We need a plate that joins a brushless motor to the flat top of a wooden arm, 12.8 mm square, which ends 24 mm beyond the motor's axis. Take that axis as the datum.

The motor's base is 33 mm across. It has M3 threads, 4.5 mm deep, in two pairs at right angles, 16 and 19 mm apart. Between the screws, on a 12 mm radius, are three 5 mm air inlets that should stay open; the leads leave at the fourth gap. The motor can be turned to suit. The shaft's end stops 0.6 mm short of the base's underside and must not rub.

The motor pulls up with 14 N, twists with 0.23 N m and can run at 80 °C. In a crash the joint should let go before the motor breaks.

Quantity: 80 a year.

Phenolic laminate, 3 mm thick, stays stiff beside a hot motor and can be routed from sheet, which suits 80 a year.

I turn the motor so that its 16 mm screw pair lies along the arm and the 19 mm pair across it. The plate can then be a cross: a strip 44 × 12.8 mm on the arm and a bar 30 × 12 mm across. The three air inlets fall almost wholly in the open corners, which have 2.5 mm radii to follow them.

The screws are countersunk from below so that the plate lies flat on the wood. An M3 × 6 reaches 3 mm into the 4.5 mm threads. A 7 mm hole in the middle clears the shaft.

Cable ties hold the strip to the arm, 18 mm either side of the axis. Each carries about 7 N of the thrust and breaks near 80 N, so the ties are the motor's crash fuse. Barbs 1.5 mm high at the strip's ends keep them on.

The model, in build123d:

```python
"""Motor mount."""

from math import cos, radians, sin
from build123d import *

M3_CLEAR = 3.2
BOOM = 12.8
MOTOR_HOLES = [(span / 2 * cos(radians(a)), span / 2 * sin(radians(a))) for span, a in ((16, 45), (19, 135), (16, 225), (19, 315))]
INLET_D = 5
MOUNT_T, MOUNT_CROSS, MOUNT_EAR, MOUNT_BARB, MOUNT_BORE, MOUNT_TIE, MOUNT_R = 3, (30, 12), 22, 1.5, 7, 18, 1.1
MOUNT_TURN = -45
MOUNT_HOLES = [tuple(Vector(hole).rotate(Axis.Z, MOUNT_TURN))[:2] for hole in MOTOR_HOLES]
SINK_D = 6.8  # ISO 10642 M3
TIE_W = 2.5


def both_sides(*points):
    return [(x, side * y) for x, y in points for side in (-1, 1)]


def corners_near(sketch, points):
    return [sketch.vertices().sort_by_distance((*point, 0))[0] for point in points]


barb_x = MOUNT_TIE + TIE_W / 2 + MOUNT_R  # the barbs keep the ties on the ears
with BuildPart() as mount:
    with BuildSketch() as outline:
        SlotOverall(*MOUNT_CROSS, rotation=90)
        Rectangle(2 * MOUNT_EAR, BOOM)
        with Locations(*[(side * (barb_x + MOUNT_EAR) / 2, 0) for side in (-1, 1)]):
            Rectangle(MOUNT_EAR - barb_x, BOOM + 2 * MOUNT_BARB)
        fillet(corners_near(outline, both_sides((-barb_x, BOOM / 2), (barb_x, BOOM / 2))), MOUNT_R)
        fillet(corners_near(outline, both_sides((-MOUNT_CROSS[1] / 2, BOOM / 2), (MOUNT_CROSS[1] / 2, BOOM / 2))), INLET_D / 2)
        Circle(MOUNT_BORE / 2, mode=Mode.SUBTRACT)  # room under the shaft's end
    extrude(amount=MOUNT_T)
    with Locations(*[Location((x, y, 0), (180, 0, 0)) for x, y in MOUNT_HOLES]):
        CounterSinkHole(M3_CLEAR / 2, SINK_D / 2, counter_sink_angle=90)

result = mount.part
```
